We need the bottom plate of a small three-wheeled indoor robot, one a year. All positions are from the robot's centre. Wheel drives stand on it at 90°, 210° and 330°. Each drive's foot has four M4 threads, at 83 and 103 mm out and 31 mm to either side. A metal wall just beyond the foot has its outer face at 127 mm, and the wheel's rollers begin at 135 mm. Side panels close the gaps at 30°, 150° and 270°, with outer faces at 131 mm. Behind each panel a wooden cleat, 104 x 18 mm, stands on the plate with its outer face at 125 mm. If the robot is dropped, each drive pushes outward along the plate with about 230 N. Nothing may hang below the underside, which faces the ground.

The plate ties three drives together and locates the cleats. Its main load lies in its own plane, which suits 6 mm plywood: 230 N over four bolts is 58 N each, or about 3.8 MPa on the wood left beside the countersink.

The outline is a hexagon. Its wheel sides lie at 130 mm, which covers the metal wall and stays 5 mm clear of the rollers. Its panel sides lie at 132 mm, 1 mm proud of the panels. The corners are rounded to 3 mm.

The twelve bolt holes are 4.5 mm and countersunk from below, so that the heads lie flush. Three seats, 2 mm deep, fix the cleats' places for gluing. Each is 111 mm long for a 104 mm cleat, because the router leaves a 3.5 mm radius in the corners and the cleat's ends are square. The plate is routed from both faces: bolt holes from below, seats and outline from above.

The model, in CadQuery:

```python
"""Floor."""

import math
import cadquery as cq

PLY = 6  # the sheet's measured thickness
M4_CLEAR = 4.5
M4_SINK = 9
WOOD_FIT = 0.2
POCKET_R = 3.5  # corners that a 6 mm router bit leaves
WHEELS = {"rear wheel": 90, "left wheel": 210, "right wheel": -30}  # bearings of the axles
PANEL_WAYS = (-90, 30, 150)
DECK_FLAT, DECK_CORNER = 132, 3
FLOOR_FLAT = 130  # behind the wheels
PANEL_AT = 125
CLEAT_L = 104
CLEAT_W = 18
HOUSING = 2
HOUSING_SIZE = (CLEAT_W + WOOD_FIT, CLEAT_L + 2 * POCKET_R, POCKET_R)
BRACKET_AT = PANEL_AT
BRACKET_BOLT_Y = 31
FOOT_BOLT_X = (22, 42)


def turned(x, y, angle):
    """The point x, y turned about the origin."""
    c, s = math.cos(math.radians(angle)), math.sin(math.radians(angle))
    return x * c - y * s, x * s + y * c


FLOOR_BOLTS = [turned(BRACKET_AT - x, j * BRACKET_BOLT_Y, way) for way in WHEELS.values() for x in FOOT_BOLT_X for j in (-1, 1)]


def hexagon(wheel_flat, thickness):
    """Blank of the floor: three sides for the panels, three for the wheels."""
    panels = cq.Workplane("XY").polygon(3, 4 * DECK_FLAT).extrude(thickness)
    wheels = cq.Workplane("XY").polygon(3, 4 * wheel_flat).extrude(thickness)
    return (
        panels.rotate((0, 0, 0), (0, 0, 1), PANEL_WAYS[0] + 180)
        .intersect(wheels.rotate((0, 0, 0), (0, 0, 1), PANEL_WAYS[0]))
        .edges("|Z")
        .fillet(DECK_CORNER)
    )


def housings(z, count):
    """Seats for the cleats"""
    width, length, corner = HOUSING_SIZE
    return (
        cq.Workplane("XY", origin=(0, 0, z))
        .polarArray(PANEL_AT - CLEAT_W / 2, PANEL_WAYS[0], 360, count)
        .rect(width, length)
        .extrude(-HOUSING)
        .edges("|Z")
        .fillet(corner)
    )


floor = hexagon(FLOOR_FLAT, PLY).cut(housings(PLY, 3))

# countersunk from below; the YX plane faces down and swaps x and y
floor = (
    floor.copyWorkplane(cq.Workplane("YX"))
    .pushPoints([(y, x) for x, y in FLOOR_BOLTS])
    .cskHole(M4_CLEAR, M4_SINK, 90)
)

result = floor
```
